- Stiffens the floor of a sideboard between its legs.
- Datum: middle of the beam's upper face, which lies against the underside of a 22 mm MDF floor, 394 mm deep; x runs sideways.
- Two dividers press on the floor at x = ±246 with 470 N each and should settle no more than 2 mm.
- The legs' plates hold the floor from x = 422 to 508 on each side, and start 94 mm in front of and behind the beam's centre line.
- Six 5 x 50 wood screws come down through the floor on the centre line at x = ±160, ±416 and ±480.
- The underside of the floor is 185 mm above the ground, and a robot vacuum needs 110 mm.
- Dry rooms; seen only from low down. 3,000 a year.

There are 75 mm of height to use, and depth buys stiffness with its cube, so I stand a narrow section on edge: pine, 22 x 60 mm, grain along the length. It leaves 125 mm above the ground.

At 10 GPa it gives 3.96 kN·m², and the floor adds 1.05. With supports at about x = ±465, the dividers settle some 1.4 mm. The bending moment is 470 N x 0.219 m = 103 N·m; the beam's share of that is about 6 MPa, easy for pine.

The length is 1,040 mm, so each end runs past the leg plates. The screws enter 28 mm, and their 3.2 mm pilots go 31 mm deep so that the pine doesn't split. It is sawn, bored in a jig, stained walnut and lacquered.

The model, in CadQuery:

```python
"""Beam."""

import cadquery as cq

BOTH = (-1, 1)
BEAM_PILOT = (3.2, 31)
BEAM_L, BEAM_T, BEAM_H = 1040, 22, 60
BEAM_SCREWS = [(s * x, 0) for s in BOTH for x in (160, 416, 480)]

result = (
    cq.Workplane("XY", origin=(0, 0, -BEAM_H))
    .box(BEAM_L, BEAM_T, BEAM_H, centered=(True, True, False))
    .faces(">Z")
    .workplane(origin=(0, 0, 0))
    .pushPoints(BEAM_SCREWS)
    .hole(*BEAM_PILOT)
)
```
